- Front end of a servo motor: mounts it and carries its output bearing. 10,000 a year.
- Datum: mounting face, distances rearward. Angles run anticlockwise seen from behind, top at 90°.
- Machine: 60 mm bore, deeper than the shield's 2.5 mm collar; M5 screws on the diagonals, 75 or 82 mm circle, heads behind a 70 mm square flange.
- Bearing 17 x 40 x 12 from 13.5 to 25.5 mm; its outer ring must slide. Load 840 N radial.
- Wave washer and shim ahead of it push 97 N forward on a 40 mm bore circlip, 1.75 mm thick, at 9.5 mm.
- Housing tube from 20.5 mm, bore 62.5 mm, joint watertight to IP65; 5 mm dowel at radius 35 mm, 123°.
- Four M4 cap screws at radius 35 mm, 56°, 146°, 236° and 326°, 1.5 kN each, heads below the face.
- M4 earth stud on top at 9 mm.
- Winding parts begin at 27.5 mm.

The shield needs a hub, a flange and a spigot true to one another, with many openings between them. At 10,000 a year I die-cast it in A380 and turn the collar, bearing bore and spigot.

The bore is 40.02 mm, so the bearing can slide. The spigot is 62.46 mm across and 5.5 mm long, ending 1.5 mm short of the winding parts. Its groove takes a 1.5 mm O-ring.

Four pockets cored from behind part hub from spigot and avoid a thick ring of metal. Ribs 2 mm wide join the two; the top one is 5 mm wide, because the earth stud's thread runs into it.

Slots 5.5 mm wide cover both bolt circles. Counterbores 4.5 mm deep sink the 4 mm screw heads below the face. The die parts at the foot of the flange's rear chamfer, so the chamfer is cast and not cut; the flash at its foot is trimmed off.

The part in CadQuery (millimetres):

```python
"""Front shield."""

from math import cos, radians, sin
import cadquery as cq

FLANGE_T = 8.5
HOUSING_Z = 20.5
BODY_H = 69
CROWN = (35.7, 0, 45)
SHOULDER = (32.2, 23.3, 1.5)
NECK_CHANNEL = (22.9, 22.9, 2.5)  # deeper than the housing's
EAVE = (24.4, 31.2, 1.5)
TOP_EDGE = (18.5, BODY_H / 2, 4)
SWELL = 0.5  # the castings widen by this toward their parting lines
STOCK = 0.5  # cast on every face that is machined
FLANGE, FLANGE_R, FLANGE_DRAFT, FLANGE_CHAMFER = 70, 4, 1.5, 0.5
SHIELD_PARTING_Z, MOUTH_CHAMFER = FLANGE_T - FLANGE_CHAMFER, 0.3  # the flange's rear chamfer is cast, the mouths of its slots and seats are cut
COLLAR_D, COLLAR_H = 60, 2.5
RECESS_D, RECESS_Z, RECESS_CORNER = 53, 1, 0.6
SLOT_W, SLOT_PCDS = 5.5, (75, 82)
HEAD_ROOM_W, HEAD_SEAT_Z = (9.2, 10.4), 8.2  # for ISO 4762 M5: x 16 with an ISO 7092 washer on the inner circle, any length with ISO 7089 on the outer
TIE_R, TIE_ANGLES = 35, (56, 146, 236, 326)
TIE_HOLE_D, TIE_SEAT_D, TIE_SEAT_Z = 4.3, 7.4, 4.5
STUD_Z = 9
STUD_SEAT_D = 10.5
STUD_SEAT_Y = 33.8
STUD_TAP = 8
STUD_RIM_Y = 34.5  # foot of the chamfer round the stud's seat
MARK_X, MARK_D, MARK_Y = 14, 11, 34.6  # round flat for the earth symbol
POCKET_R, POCKET_Z, POCKET_DRAFT = (22.5, 28.8), 4, 2.1  # cored out from behind
RIB_W, STUD_RIB_W = 2, 5
FRONT_SPIGOT_D, FRONT_SPIGOT_L = 62.5, 5.5
SPIGOT_PLAY = 0.04
LEAD_IN = 0.5
GROOVE_W = 2
GROOVE_DEPTH = 1.15
GROOVE_OFF = 1.5
DOWEL_D = 5
DOWEL_DEPTH = 5.5
DOWEL_FIT = 0.02
DOWEL_DRILL_D, DOWEL_DRILL_DEPTH = 4.8, 6.1
LOBE_CORE_D, LOBE_CORE_L, PIN_DRAFT = 4.6, 16.5, 2.4
FREE_LOBE_SHIFT = 1
FRONT_BEARING = (17, 40, 12)
FRONT_CLIP_Z = 9.5
FRONT_CLIP_GROOVE = (42.5, 1.85)
FRONT_BORE_PLAY = 0.02


def polar(r, angle):
    return r * cos(radians(angle)), r * sin(radians(angle))


def at(z):
    return cq.Workplane("XY", origin=(0, 0, z))


def outline(corners, z=0, grow=0):
    """A wire at height z through corners (x, y, radius), grown all round."""
    points = [cq.Vector(x, y, z) for x, y, _ in corners]
    face = cq.Face.makeFromWires(cq.Wire.makePolygon(points, close=True))
    for point, (_, _, radius) in zip(points, corners):
        corner = min(face.Vertices(), key=lambda v: (v.Center() - point).Length)
        face = face.fillet2D(radius, [corner])
    wire = face.outerWire()
    return wire.offset2D(grow)[0] if grow else wire


def turned(points):
    """A half section through points (r, z), revolved about Z."""
    return cq.Workplane("XZ").polyline(points).close().revolve(360, (0, 0, 0), (0, 1, 0))


def band(r0, r1, z0, z1):
    return turned([(r0, z0), (r1, z0), (r1, z1), (r0, z1)])


def four_ways(quarter):
    """The corners of the first quadrant, from the crown up, mirrored all round."""
    half = [CROWN, *quarter, *[(-x, y, r) for x, y, r in quarter[::-1]]]
    return half + [(-x, -y, r) for x, y, r in half]


SIDES = four_ways([SHOULDER])  # their crowns stand out past the flange
NECK = four_ways([SHOULDER, NECK_CHANNEL, EAVE, TOP_EDGE])
TIES = [polar(TIE_R, a) for a in TIE_ANGLES]
FREE_LOBES = [polar(TIE_R, 180 - a - FREE_LOBE_SHIFT) for a in TIE_ANGLES]
FRONT_DOWEL = FREE_LOBES[0]
SLOT_ANGLES = (45, 135, 225, 315)

PITCH = {2: 0.4, 2.5: 0.45, 3: 0.5, 4: 0.7}
SHIELD_END_Z = HOUSING_Z + FRONT_SPIGOT_L
SHIELD_BORE_R = (FRONT_BEARING[1] + FRONT_BORE_PLAY) / 2
SPIGOT_R = (FRONT_SPIGOT_D - SPIGOT_PLAY) / 2
SHIELD_SPIGOT = [(SPIGOT_R - LEAD_IN, SHIELD_END_Z), (SPIGOT_R, SHIELD_END_Z - LEAD_IN), (SPIGOT_R, HOUSING_Z)]
SHIELD_GROOVE = (FRONT_SPIGOT_D / 2 - GROOVE_DEPTH, HOUSING_Z + GROOVE_OFF, HOUSING_Z + GROOVE_OFF + GROOVE_W)
SHIELD_COLLAR = [(COLLAR_D / 2 - LEAD_IN, -COLLAR_H), (COLLAR_D / 2, LEAD_IN - COLLAR_H), (COLLAR_D / 2, 0)]
SHIELD_BORE = [
    (RECESS_D / 2 + 0.3, -COLLAR_H), (RECESS_D / 2, 0.3 - COLLAR_H), (RECESS_D / 2, RECESS_Z - RECESS_CORNER), (RECESS_D / 2 - RECESS_CORNER, RECESS_Z),
    (SHIELD_BORE_R + 0.3, RECESS_Z), (SHIELD_BORE_R, RECESS_Z + 1),
    (SHIELD_BORE_R, SHIELD_END_Z - LEAD_IN), (SHIELD_BORE_R + LEAD_IN, SHIELD_END_Z),
]


def mounting_slots(z, width):
    """The outlines at height z of the four slots on the diagonals."""
    return (
        at(z)
        .polarArray(sum(SLOT_PCDS) / 4, SLOT_ANGLES[0], 360, 4)
        .slot2D((SLOT_PCDS[1] - SLOT_PCDS[0]) / 2 + width, width)
    )


def shield_pockets():
    """Four pockets between hub and spigot; the wide rib on top takes the earth stud."""
    end = SHIELD_END_Z + STOCK
    section = (
        cq.Sketch()
        .circle(POCKET_R[1])
        .circle(POCKET_R[0], mode="s")
        .rect(FLANGE, RIB_W, mode="s")
        .rect(RIB_W, FLANGE, mode="s")
        .push([(0, FLANGE / 2)])
        .rect(STUD_RIB_W, FLANGE, mode="s")
        .reset()
        .vertices()
        .fillet(2)
    )
    return (
        at(end)
        .placeSketch(section)
        .extrude(POCKET_Z - end, taper=POCKET_DRAFT)
        .faces("<Z")
        .edges()
        .fillet(0.8)
    )


def front_shield_casting():
    """As it leaves the die, which parts at the foot of the flange's rear chamfer."""
    face, tip, end, parting = -STOCK, -COLLAR_H - STOCK, SHIELD_END_Z + STOCK, SHIELD_PARTING_Z
    square = cq.Sketch().rect(FLANGE, FLANGE).vertices().fillet(FLANGE_R)
    flange = (
        at(parting)
        .placeSketch(square)
        .extrude(face - parting, taper=FLANGE_DRAFT)
        .faces("<Z")
        .edges()
        .chamfer(FLANGE_CHAMFER + STOCK)
    )
    sides = (
        at(parting)
        .add(outline(SIDES, parting, SWELL))
        .toPending()
        .extrude(face - parting, taper=FLANGE_DRAFT)
        .faces("<Z")
        .edges()
        .chamfer(FLANGE_CHAMFER + STOCK)
    )
    rear_chamfer = at(parting).placeSketch(square).extrude(FLANGE_CHAMFER, taper=45)
    neck = cq.Solid.makeLoft([outline(NECK, parting, SWELL), outline(NECK, HOUSING_Z + STOCK)], True)
    casting = flange.union(sides).union(rear_chamfer).union(cq.Workplane(obj=neck))
    # collar and spigot
    casting = casting.union(at(tip).circle(FRONT_SPIGOT_D / 2 + STOCK).extrude(end - tip))
    casting = casting.cut(shield_pockets())
    # a cored hole in each free lobe
    return casting.cut(
        at(HOUSING_Z + STOCK)
        .pushPoints(FREE_LOBES)
        .circle(LOBE_CORE_D / 2)
        .extrude(-LOBE_CORE_L - STOCK, taper=PIN_DRAFT)
    )


shield = front_shield_casting()

# turned all round
shield = (
    shield
    .cut(turned([(0, -9), (50, -9), (50, 0), *SHIELD_COLLAR[::-1], *SHIELD_BORE, *SHIELD_SPIGOT, (50, HOUSING_Z), (50, 30), (0, 30)]))
    .cut(band(SHIELD_GROOVE[0], 40, *SHIELD_GROOVE[1:]))
    .cut(band(0, FRONT_CLIP_GROOVE[0] / 2, FRONT_CLIP_Z, FRONT_CLIP_Z + FRONT_CLIP_GROOVE[1]))
)

# mounting slots, and room for the screws' heads
shield = shield.cut(mounting_slots(0, SLOT_W).extrude(FLANGE_T))
for circle, width in zip(SLOT_PCDS, HEAD_ROOM_W):
    shield = shield.cut(
        at(HEAD_SEAT_Z)
        .polarArray(circle / 2 + width, SLOT_ANGLES[0], 360, 4)
        .slot2D(3 * width, width)
        .extrude(HOUSING_Z - HEAD_SEAT_Z)
    )

# tie screws and dowel
shield = (
    shield
    .cut(at(0).pushPoints(TIES).circle(TIE_SEAT_D / 2).extrude(TIE_SEAT_Z))
    .cut(at(0).pushPoints(TIES).circle(TIE_HOLE_D / 2).extrude(HOUSING_Z))
)
for d, depth in ((DOWEL_DRILL_D, DOWEL_DRILL_DEPTH), (DOWEL_D + DOWEL_FIT, DOWEL_DEPTH)):
    shield = shield.cut(at(HOUSING_Z).pushPoints([FRONT_DOWEL]).circle(d / 2).extrude(-depth))

# broken edges: the counterbores, and the slots at both ends
shield = shield.cut(
    at(0).pushPoints(TIES).circle(TIE_SEAT_D / 2 + MOUTH_CHAMFER).extrude(MOUTH_CHAMFER, taper=45)
)
for z, way in ((0, 1), (HEAD_SEAT_Z, -1)):
    shield = shield.cut(mounting_slots(z, SLOT_W + 2 * MOUTH_CHAMFER).extrude(way * MOUTH_CHAMFER, taper=45))

# earth stud and the flat beside it
drill_r, drill_depth = (4 - PITCH[4]) / 2, STUD_TAP + 2 * PITCH[4]  # drilled two pitches deeper than it is tapped
rim = STUD_RIM_Y - STUD_SEAT_Y
stud = (
    cq.Workplane("XY", origin=(0, STUD_SEAT_Y, STUD_Z))
    .polyline([
        (0, -drill_depth - 0.6 * drill_r), (drill_r, -drill_depth), (drill_r, -STUD_TAP), (2, -STUD_TAP), (2, 0),
        (STUD_SEAT_D / 2, 0), (STUD_SEAT_D / 2, rim), (STUD_SEAT_D / 2 + 1, rim + 1), (0, rim + 1),
    ])
    .close()
    .revolve(360, (0, 0, 0), (0, 1, 0))
)
mark = cq.Workplane("XZ", origin=(MARK_X, MARK_Y, STUD_Z)).circle(MARK_D / 2).extrude(-2)
shield = shield.cut(stud).cut(mark)

result = shield
```
